An electrical box rides on a robot's forearm and holds a 1,600 W converter, which loses about 80 W. We need its lid: both sides and the roof in one.

Measure from the front end, the floor's outside and the forearm's middle line. The box is 710 mm long. Its flanges' outsides lie 260 mm left and 128 mm right of that line, with M4 threads 17 mm up, at 30, 355 and 680 mm from the front. The front and rear plates are 204.6 mm high from the right side to 12 mm left of the line, then fall straight to 139.6 at the left edge. Their corners are rounded to 4 mm. Leave them a few tenths of play.

A cable leaves through an M25 gland on the right, 620 mm back and 62 up. Eight 4 mm rivets sit in the same side and hold no other part; back and up, they lie at 86/130, 114/58, 213/67, 235/168, 288/90, 300/168, 300/185 and 470/168. The lid rides on a moving arm, so keep it light. Indoors; five a year.

One sheet of 2 mm 5052 aluminium, bent three times, follows the end plates: right side, flat roof, sloping roof, left side. It is 392 mm wide and 207 high outside, and clears the plates by 0.3 mm at the sides, 0.4 under the flat roof and up to 0.9 under the slope. Laser and press brake suit five a year, and the alloy bends to a 2 mm inside radius without cracking.

The lid has 0.53 m² of surface. At 8 W/m²K, 80 W would warm the box by about 19 K through that alone, so I add a vent: four slots of 100 x 5 mm, high on the right side, where warm air gathers under the roof. With no inlet low down, they let out only a few of the 80 W, so reckon with nearly the whole 19 K. The upright wall keeps drips out better than the roof would.

Six 4.5 mm holes take the screws; the middle pair stops the long edges from gaping. The gland has a 25.4 mm hole. The right side also has eight 4.1 mm rivet holes.

CAD program (build123d, mm):

```python
"""Elbow box lid."""

import math
from build123d import *

CLEAR = {2.5: 2.9, 3: 3.4, 4: 4.5, 5: 5.5, 6: 6.6, 8: 9, 10: 11, 12: 13.5, 16: 17.5, 20: 22, 24: 26}
X, Y, Z = Vector(1, 0, 0), Vector(0, 1, 0), Vector(0, 0, 1)
BELOW = (Align.CENTER, Align.CENTER, Align.MAX)


def at(x, y, z, way=Z):
    """A place whose z axis points along way."""
    return Plane((x, y, z), x_dir=Y if abs(way.X) > 0.9 else X - way * way.X, z_dir=way).location


def outline(points, plane=Plane.XY):
    """A face from its corners; a third number is the radius of the arc that leads to that corner, plus for clockwise."""
    edges = []
    for a, b in zip(points, [*points[1:], points[0]]):
        p, q = Vector(*a[:2]), Vector(*b[:2])
        if len(b) == 2:
            edges.append(Edge.make_line(p, q))
        else:
            rise = abs(b[2]) - math.sqrt(max(b[2] ** 2 - (q - p).length ** 2 / 4, 0))
            edges.append(Edge.make_three_point_arc(p, (p + q) / 2 + Z.cross(q - p).normalized() * math.copysign(rise, b[2]), q))
    face = Face(Wire(edges))
    return plane * (face if face.normal_at().Z > 0 else -face)


def drill(places, d, depth):
    with Locations(*places):
        Cylinder(d / 2, depth, align=BELOW, mode=Mode.SUBTRACT)


def slab(points, plane, a, b, corner=0, mode=Mode.ADD, taper=0):
    """An outline on a plane, extruded from a to b along the plane's normal."""
    face = outline(points)
    face = face.fillet_2d(corner, face.vertices()) if corner else face
    extrude(plane.offset(a) * face, b - a, dir=plane.z_dir, mode=mode, taper=taper)


def strip(points, t, r):
    """The section of a bent sheet: points are the corners of its outside, which turns to the left."""
    pts = [Vector(*p) for p in points]
    ways = [(b - a).normalized() for a, b in zip(pts, pts[1:])]
    outer, inner = [tuple(pts[0])[:2]], [tuple(pts[0] + Z.cross(ways[0]) * t)[:2]]
    for p, u, v in zip(pts[1:], ways, ways[1:]):
        back = (r + t) * math.tan(math.radians(u.get_angle(v) / 2))
        a, b = p - u * back, p + v * back
        outer += [(a.X, a.Y), (b.X, b.Y, -r - t)]
        inner += [(*tuple(a + Z.cross(u) * t)[:2], r), tuple(b + Z.cross(v) * t)[:2]]
    return [*outer, tuple(pts[-1])[:2], tuple(pts[-1] + Z.cross(ways[-1]) * t)[:2], *inner[::-1]]


def rectangle(x0, x1, y0, y1):
    return [(x0, y0), (x1, y0), (x1, y1), (x0, y1)]


SIDE = Plane((0, 0, 0), x_dir=X, z_dir=-Y)  # outlines of (x, z), extruded to the right
BOX_T = 2
ELBOW_BOX_L, ELBOW_BOX = 710, [(262, 0), (262, 142), (12, 207), (-130, 207), (-130, 0)]
BOX_BEND = 2
BOX_SCREW_Z = 17
PLUG_D = 25
SIDE_PLUG = at(-620, ELBOW_BOX[-1][0], 62, -Y)
LID_RIVETS = [at(x, ELBOW_BOX[-1][0], z, -Y) for x, z in ((-470, 168), (-300, 185), (-300, 168), (-235, 168), (-288, 90), (-213, 67), (-114, 58), (-86, 130))]


def lid_screws(shape, length):
    xs = (-30, -length / 2, 30 - length) if length > 400 else (-30, 30 - length)
    return [at(x, y, BOX_SCREW_Z, Y * math.copysign(1, y)) for y in (shape[0][0], shape[-1][0]) for x in xs]


def lid(shape, length):
    slab(strip(shape, BOX_T, BOX_BEND), Plane.YZ, -length, 0)
    drill(lid_screws(shape, length), CLEAR[4], BOX_T)


with BuildPart() as cover:
    lid(ELBOW_BOX, ELBOW_BOX_L)
    drill([SIDE_PLUG], PLUG_D + 0.4, BOX_T)
    drill(LID_RIVETS, 4.1, BOX_T)
    for k in range(4):  # vent
        slab(rectangle(-130, -30, 152 + 10 * k, 157 + 10 * k), SIDE, -ELBOW_BOX[-1][0] - BOX_T, -ELBOW_BOX[-1][0], 2, Mode.SUBTRACT)

result = cover.part
```
